Under a drone's belly, at z = 422 mm, hangs 16 litres of pesticide; z starts at the ground, y points forward, and x = y = 0 is the centre. Four legs lean inward at 22 degrees, from x = ±285, y = ±67 at z = 18. Threaded bosses with 13 mm spigots are welded in for the legs' brackets at x = ±162, y = ±24 and ±48, z = 262; for a battery cradle, 178 wide, at x = ±72, y = 106 and -130, z = 293; for the pump at x = ±50, y = -28 and -122, z = 150; and for radars at x = ±42, y = 183, z = 219. The battery slides out aft; its lock pin reaches z = 288 at y = -165. A 74 mm filler spigot enters at y = 257, ahead of the canopy, and a 30 mm outlet below at y = 62. Load 630 N; 200 a year.

At 200 a year a rotational mould is the affordable way to a closed 16 litre body, and HDPE resists the liquid. The mould only opens and shuts, so the walls lean away from a widest belt at z = 232, which climbs round the nose. The flanks lean at 22 degrees, parallel to the legs, and a shallow recess in each gives the brackets room.

A bay 184 mm wide is sunk into the top, with its floor at 293 and its tail end open for the battery. A gutter 8 mm deep at its rear clears the lock pin. The nose runs forward to carry the filler. The underside falls from all sides to a flat at z = 150, where the outlet sits, so little liquid stays behind.

The wall is 2.6 mm, and generous radii help the powder to cover every edge. This mould holds no inserts, so the 18 boss holes and two neck holes are cut in a jig. The body holds 17.8 litres, which leaves 1.8 of air.

The model, in CadQuery:

```python
"""Tank."""

from math import cos, radians, sin, tan
import cadquery as cq

ARM_Z = 480  # height of the arms' axes
FRAME_GAP = 48
PLATE_T = 2
PLATE_TOP = FRAME_GAP / 2 + PLATE_T
SKID_X = 285
SKID_Z = 18
LEG_Y = 67
LEG_LEAN = 22
LEG_SPAN = (ARM_Z - PLATE_TOP - SKID_Z) / cos(radians(LEG_LEAN))  # from the skid's axis to the bottom plate
SEAT_X = SKID_X - LEG_SPAN * sin(radians(LEG_LEAN))
HANGER_AT = 272
HANGER_SCREWS = (19, 43)
TANK_WALL, TANK_BELT_ROUND, TANK_TOP_ROUND, TANK_KEEL_ROUND, TANK_EDGE = 2.6, 18, 10, 24, 6
TANK_BOTTOM, TANK_KNEE, TANK_BELT, TANK_TOP, NOSE_TOP, BAY_FLOOR = 150, 186, 232, 345, 355, 293
TANK_HALF, NOSE_R, NOSE_SPREAD, NOSE_LEAN, NOSE_FLARE = 183, 54, 13, 1, 75
TANK_WALLS = [  # the way it faces, its distance from the middle at the belt, its lean, and the bend into the next
    (-90, 203, 6, 75),  # tail
    (-66, 225, 8, 50),  # quarter
    (0, TANK_HALF, LEG_LEAN, 32),  # flank
    (70, 217, 9, -NOSE_FLARE)]  # shoulder
BROW_HALF, BROW_RAMP, BROW_BEND = 84, 24, 30  # the nose's top falls to the shoulders
BOW_Y, BOW_SLOPE, BOW_BEND_R, CHIN_Z, CHIN_RISE, CHIN_BEND = 186, 12, 32, 238, 33, 16
KEEL_FORE, KEEL_AFT, KEEL_HALF, KEEL_BEND, BILGE_X, BILGE_RISE, STERN_RISE = 118, -150, 70, 40, 144, 48, 56
BAY_W, BAY_FRONT, BAY_SLOPE, BAY_ROUND = 184, 126, 12, 6
RECESS_Y, RECESS_DEEP, RECESS_FROM, RECESS_ROUND = 88, 8, 13, 11
BOSS_D = 13
FILLER_Y = 257
FILLER_BORE = 68
OUTLET_Y = 62
OUTLET_BORE = 24
BATTERY_Y = -12
LATCH_Y = -165
LATCH_WAY = (24, 8)
RAIL_X = 72
RAIL_PITCH = 236
TRAY_SCREWS = [(x, BATTERY_Y + y * RAIL_PITCH / 2) for x in (RAIL_X, -RAIL_X) for y in (1, -1)]
DECK_SCREWS = [(x, y) for y in (-28, -122) for x in (50, -50)]
BOW_SCREWS = (42, -42)
BOW_SCREW_Z = 218.5


def both_sides(half):
    """A whole outline, anticlockwise, from its right half listed nose to tail."""
    return [*half[::-1], *[(-x, *rest) for x, *rest in half if x]]


def openings(holes):
    """Cutters for holes through a skin, each given as place, diameter and depth."""
    return [cq.Workplane(origin=(0, 0, 1)).circle(d / 2).extrude(-depth - 1).val().moved(place) for place, d, depth in holes]


SEATS = [cq.Location((side * SEAT_X, y, -PLATE_TOP), (0, 0, 90 - 90 * side)) for side in (1, -1) for y in (LEG_Y, -LEG_Y)]  # x points out
DOWN_LEG = cq.Location((0, 0, 0), (0, -LEG_LEAN, 0))  # from a seat: the leg runs down -z


def seams(body, *parts):
    """The edges of a body that none of the parts it was made from had."""
    old = cq.Compound.makeCompound([edge for part in parts for edge in part.edges().vals()])

    def is_new(edge):
        points = [cq.Vertex.makeVertex(*edge.positionAt(t).toTuple()) for t in (0.3, 0.6)]
        return max(point.distance(old) for point in points) > 0.01

    return body.edges().filter(is_new)


def rounded_hull(foot, head, radius):
    """A faceted body between two matching outlines, grown by a radius that rounds every edge."""
    sides = [(foot[k - 1], foot[k], head[k], head[k - 1]) for k in range(len(foot))]
    faces = [cq.Face.makeFromWires(cq.Wire.makePolygon(corners, close=True)) for corners in (foot, head, *sides)]
    core = cq.Workplane(obj=cq.Solid.makeSolid(cq.Shell.makeShell(faces)))
    return core.union(core.shell(radius))


TANK_SIDE = cq.Location((TANK_HALF, 0, TANK_BELT), (0, -LEG_LEAN, 0))  # on the right flank: x out, z up the slope
HANGER_OFF = (SKID_X - TANK_HALF) * cos(radians(LEG_LEAN)) - (TANK_BELT - SKID_Z) * sin(radians(LEG_LEAN)) + RECESS_DEEP
LEGS = [cq.Location((0, 0, ARM_Z)) * seat * DOWN_LEG * cq.Location((0, 0, -LEG_SPAN)) for seat in SEATS]  # on the skid's axis: z up the leg, x out
HANGERS = [leg * cq.Location((0, 0, HANGER_AT), (180 * (k in (1, 2)), 0, 0)) for k, leg in enumerate(LEGS)]  # each tab points to the tank's middle
BOW = cq.Location((0, BOW_Y, TANK_BELT), (-BOW_SLOPE, 0, 0))  # on the lower front face: y out, z up the slope


def tank_inserts():
    """The seats of the tank's inserts, with z pointing out: legs, battery cradle, pump plate, radar bracket."""
    return [*[h * cq.Location((-HANGER_OFF, -y, 0), (0, 90, 0)) for h in HANGERS for y in HANGER_SCREWS],
            *[cq.Location((x, y, BAY_FLOOR)) for x, y in TRAY_SCREWS],
            *[cq.Location((x, y, TANK_BOTTOM), (180, 0, 0)) for x, y in DECK_SCREWS],
            *[BOW * cq.Location((x, 0, BOW_SCREW_Z - TANK_BELT), (-90, 0, 0)) for x in BOW_SCREWS]]


def bent_profile(corners, inset):
    """An outline through (x, y, bend) corners, set in."""
    face = cq.Face.makeFromWires(cq.Wire.makePolygon([(x, y, 0) for x, y, _ in corners], close=True))
    for x, y, bend in corners:
        if bend:
            corner = min(face.Vertices(), key=lambda vertex: (vertex.Center() - cq.Vector(x, y, 0)).Length)
            face = face.fillet2D(bend, [corner])
    outline = face.outerWire()
    if inset:
        outline = outline.offset2D(-inset, "intersection")[0]
    return cq.Sketch().face(outline)


def tank_walls(inset):
    """The leaning walls, rounded into each other; the nose flares into the shoulders."""
    low, high = TANK_BOTTOM - 1, NOSE_TOP + 1

    def beyond_wall(at, way, far, lean):
        place = cq.Location(at, (0, 0, way)) * cq.Location((far, 0, 0), (0, 90 - lean, 0)) * cq.Location((0, 0, -inset))
        outside = cq.Workplane().box(2000, 2000, 1000, centered=(True, True, False))
        return cq.Workplane(obj=outside.val().moved(place))

    nose = (
        cq.Workplane(origin=(0, 0, low))
        .box(300, 700, high - low, centered=False)
        .cut(beyond_wall((0, FILLER_Y, NOSE_TOP), NOSE_SPREAD, NOSE_R, NOSE_LEAN))
    )
    body = cq.Workplane(origin=(0, -300, low)).box(300, 600, high - low, centered=False)
    for way, far, lean, _ in TANK_WALLS:
        body = body.cut(beyond_wall((0, 0, TANK_BELT), way, far, lean))
    body = body.union(nose).mirror("YZ", union=True)

    upright = body.edges().filter(lambda edge: edge.BoundingBox().zlen > 1)
    rows = sorted({round(edge.Center().y, 2) for edge in upright.vals()})
    for row, bend in zip(rows, [*[bend for *_, bend in TANK_WALLS], NOSE_R]):
        body = (
            body.edges()
            .filter(lambda edge: edge.BoundingBox().zlen > 1 and abs(edge.Center().y - row) < 0.02)
            .fillet(abs(bend - inset))
        )
    return body


def tank_keel(inset):
    """The underside: it falls from all sides to the flat round the outlet, and climbs under the nose."""
    bow = lambda z: (BOW_Y + (z - TANK_BELT) * tan(radians(BOW_SLOPE)), z)
    beyond = lambda start, rise: (start[0] + 260 / tan(radians(rise)), start[1] + 260, 0)
    stern, bilge = (KEEL_AFT, TANK_BOTTOM), (BILGE_X, TANK_KNEE)
    side = [beyond(stern, 180 - STERN_RISE), (*stern, KEEL_BEND), (KEEL_FORE, TANK_BOTTOM, KEEL_BEND), (*bow(TANK_KNEE), BOW_BEND_R), (*bow(CHIN_Z), CHIN_BEND), beyond(bow(CHIN_Z), CHIN_RISE)]
    front = both_sides([beyond(bilge, BILGE_RISE), (*bilge, KEEL_BEND), (0, TANK_BOTTOM - (TANK_KNEE - TANK_BOTTOM) * KEEL_HALF / (BILGE_X - KEEL_HALF), 0)])
    across = cq.Workplane("YZ", origin=(-400, 0, 0)).placeSketch(bent_profile(side, inset)).extrude(800)
    along = cq.Workplane("XZ", origin=(0, 700, 0)).placeSketch(bent_profile(front, inset)).extrude(1400)
    return (
        seams(across.intersect(along), across, along)
        .filter(lambda edge: edge.BoundingBox().zmin < NOSE_TOP)
        .fillet(TANK_KEEL_ROUND - inset)
    )


def tank_body(inset):
    """The tank as a solid, set in from its outer face."""
    brow = both_sides([(BROW_HALF, NOSE_TOP, BROW_BEND), (BROW_HALF + BROW_RAMP, TANK_TOP, BROW_BEND), (300, TANK_TOP, 0), (300, 0, 0)])
    flare, (wide, deep) = 70 * tan(radians(BAY_SLOPE)), LATCH_WAY
    bay = [both_sides([(BAY_W / 2 - BAY_ROUND + out, y, BAY_FLOOR + BAY_ROUND + up) for y in (BAY_FRONT - BAY_ROUND + out, -260)])
           for out, up in ((0, 0), (flare, 70))]
    gutter = [both_sides([(wide / 2 - BAY_ROUND + out, y, BAY_FLOOR - deep + BAY_ROUND + up) for y in (LATCH_Y + wide / 2 - BAY_ROUND + out, -260)])
              for out, up in ((0, 0), (2, 10))]
    foot, top = RECESS_FROM + RECESS_ROUND, 160
    recess = [[(RECESS_ROUND - RECESS_DEEP + out, side * (RECESS_Y - RECESS_ROUND + out), z) for side, z in ((1, foot), (1, top), (-1, top), (-1, foot))]
              for out in (0, 20)]
    hollow = rounded_hull(*recess, RECESS_ROUND + inset).val()
    recesses = cq.Workplane().newObject([hollow.moved(cq.Location((0, 0, 0), (0, 0, turn)) * TANK_SIDE) for turn in (0, 180)])

    body = tank_walls(inset)
    for limit, bend in (
        (cq.Workplane("XZ", origin=(0, 400, 0)).placeSketch(bent_profile(brow, inset)).extrude(800), TANK_TOP_ROUND),
        (tank_keel(inset), TANK_BELT_ROUND),
    ):
        body = seams(body.intersect(limit), body, limit).fillet(bend - inset)
    for hollow in (rounded_hull(*bay, BAY_ROUND + inset), recesses, rounded_hull(*gutter, BAY_ROUND + inset)):
        body = seams(body.cut(hollow), body, hollow).fillet(TANK_EDGE - inset)
    return body


def tank_holes():
    return [(cq.Location((0, FILLER_Y, NOSE_TOP)), FILLER_BORE + 6, 5),
            (cq.Location((0, OUTLET_Y, TANK_BOTTOM), (180, 0, 0)), OUTLET_BORE + 6, 5),
            *[(seat, BOSS_D, 5) for seat in tank_inserts()]]


def tank_moulding():
    return tank_body(0).cut(tank_body(TANK_WALL))


def make_tank():
    """It holds 16 litres with 1.8 of air over them."""
    return tank_moulding().cut(cq.Workplane().newObject(openings(tank_holes())))


result = make_tank()
```
